The plunger turns air pressure into the motion of two pinions in a gripper. Heights are from the floor of the cylinder's air space.

Requirements:
- Air space: 30 mm bore, 28.5 mm long. Stroke 12 mm, with 0.5 mm to spare at each end. Air enters 1.5 mm from each end.
- Housing bores: 14 mm from 28.5 to 55, then 13 mm. They must take all side load. A 13.8 x 2.4 O-ring seals at 33.6.
- Pinions: axes at x = ±17, height 61.5; module 1, 20°, pitch radius 12 mm. At the top of the stroke a tooth gap lies 2.58 mm above the axes.
- At the top of the stroke, stay below 77.
- Carry a 25 x 2.65 O-ring and a flexible split magnet ring, 29 x 14 x 4 mm, whose field must reach outside switches.
- The fitter must align the teeth from below.
- Force 495 N; speed up to 1.2 m/s, with blows at the stops. Air may be damp. 500 a year.

Blows at 1.2 m/s call for hard teeth and damp air for a stainless steel, so this is 420, turned in one piece and induction hardened on the rod and racks.

The piston is 15.5 mm tall: 28.5 less the stroke and two 0.5 mm gaps. At 29.6 mm across it stays off the bore, because the ground 13.97 mm rod and the 12.97 mm backs of the racks guide it. The racks also pass through the rod seal without touching it.

Pitch lines at x = ±5 follow from the pinion centres. Eight gaps a side leave 7.5 mm of steel between the roots.

The magnet ring springs over a 16 mm boss onto a 14 mm neck. A full steel land below it would short the field. This boss and its twin on top keep the air passages open. A 3 mm slot underneath, parallel to the teeth, lets the fitter turn the racks into line.

The model, in CadQuery:

```python
"""Plunger: z = 0 under the piston, which is 12.5 mm above the floor of the air space at the top of the stroke."""

import math
import cadquery as cq

EDGE = 0.5  # chamfer of outer edges and lead-ins
RUNNING_FIT = 0.03  # of the ground plunger in its two bores
BORE, STROKE = 30, 12
OVERTRAVEL = 0.5  # left to the piston at each end when the jaws meet their stops
ROD_BORE, RACK_BORE = 14, 13  # the plunger runs in both, so the piston never touches the cylinder
MODULE = 1
TEETH = 24
PRESSURE_ANGLE = 20
BACKLASH = 0.06  # off the teeth of each pinion and each rack, which are hardened and not ground
PITCH = math.pi * MODULE
PITCH_R = MODULE * TEETH / 2
ADDENDUM, DEDENDUM = MODULE, 1.25 * MODULE
PISTON_GROOVE_D, PISTON_GROOVE_W = 25.3, 3.6  # ISO 3601
CYL_H = 43
CYL_FLOOR = 8
FLANGE_H = 12
SPIGOT_H = 6.5
PINION_X, PINION_Z = 17, FLANGE_H + 14.5
OPEN_GAP = 50
POST_T = 12
JAW_X = OPEN_GAP / 2 + POST_T
NOSE_X = STROKE - JAW_X
JAW_GAP_X = NOSE_X + 1.3
MESH_PHASE = (JAW_X + JAW_GAP_X - PINION_X) % PITCH  # from the pitch point to the next gap of each rack
PLUNGER_Z = CYL_FLOOR + OVERTRAVEL + STROKE
PISTON_D = BORE - 0.4  # only its seal touches the bore
PISTON_H = CYL_H - SPIGOT_H - OVERTRAVEL - PLUNGER_Z
PLUNGER_L = PISTON_H + 48.5  # ends at 76.5 above the floor of the air space at the top of the stroke
BOSS_D, BOSS_H = 16, 2  # one on each side of the piston: they keep the passages open
MAGNET_ID = 14
MAGNET_H = 4
MAGNET_PLAY = 0.2
KEY_W, KEY_DEPTH = 3, 1.5  # slot in the lower boss, by which the racks are turned to face the pinions
LANDS_Z = (BOSS_H + MAGNET_H + MAGNET_PLAY, PISTON_H - BOSS_H)
PISTON_GROOVE_Z = (sum(LANDS_Z) - PISTON_GROOVE_W) / 2
ROD_D, ROD_TOP, ROD_LEAD = ROD_BORE - RUNNING_FIT, PISTON_H + 24, 1.5
RACK_D = RACK_BORE - RUNNING_FIT  # passes the rod seal without touching it; its round backs take the side load beside the mesh
PLUNGER_RACK_X = PINION_X - PITCH_R  # pitch line
PLUNGER_GAPS = 8
PLUNGER_GAP_Z = CYL_H + PINION_Z + MESH_PHASE - 3 * PITCH - PLUNGER_Z  # the lowest
CENTRE_HOLE_D, CENTRE_HOLE_ANGLE = 3, 60


def tan(degrees):
    return math.tan(math.radians(degrees))


def turned(outline):
    """A body of revolution about z, from its (radius, z) outline."""
    return cq.Workplane("XZ").polyline(outline).close().revolve(360, (0, 0), (0, 1))


def rack_gap(x):
    """The corners of one tooth gap of a rack, centred at x: the pitch line on x, the teeth pointing to +y."""
    half = PITCH / 4 + BACKLASH / 2
    root, out = half - DEDENDUM * tan(PRESSURE_ANGLE), half + ADDENDUM * tan(PRESSURE_ANGLE)
    return [(x - out, ADDENDUM), (x - root, -DEDENDUM), (x + root, -DEDENDUM), (x + out, ADDENDUM)]


r, boss, neck, (low, high) = PISTON_D / 2, BOSS_D / 2, MAGNET_ID / 2, LANDS_Z
plunger = turned([(0, 0), (boss - EDGE, 0), (boss, EDGE), (boss, BOSS_H), (neck, BOSS_H), (neck, low),
                  (r - EDGE, low), (r, low + EDGE), (r, high - EDGE), (r - EDGE, high), (boss, high),
                  (boss, PISTON_H), (ROD_D / 2, PISTON_H), (ROD_D / 2, ROD_TOP - ROD_LEAD), (RACK_D / 2, ROD_TOP),
                  (RACK_D / 2, PLUNGER_L - EDGE), (RACK_D / 2 - EDGE, PLUNGER_L), (CENTRE_HOLE_D / 2, PLUNGER_L),
                  (0, PLUNGER_L - CENTRE_HOLE_D / 2 / tan(CENTRE_HOLE_ANGLE / 2))])
# groove of the seal
plunger = plunger.cut(
    cq.Workplane("XY").workplane(offset=PISTON_GROOVE_Z)
    .circle(BORE / 2).circle(PISTON_GROOVE_D / 2).extrude(PISTON_GROOVE_W)
)
# slot, parallel to the teeth
plunger = plunger.cut(cq.Workplane("XY").box(KEY_W, BOSS_D, KEY_DEPTH, centered=(True, True, False)))
# a flat and a rack on each side
gaps = [point for k in range(PLUNGER_GAPS) for point in rack_gap(PLUNGER_GAP_Z + k * PITCH)]
outside = ADDENDUM + RACK_D / 2
rack = [(ROD_TOP, outside), (ROD_TOP, ADDENDUM), *gaps, (gaps[-1][0], outside)]
for side in (-1, 1):
    plane = cq.Plane(origin=(side * PLUNGER_RACK_X, 0, 0), xDir=(0, 0, 1), normal=(0, side, 0))
    plunger = plunger.cut(cq.Workplane(plane).polyline(rack).close().extrude(RACK_D / 2, both=True))

result = plunger
```
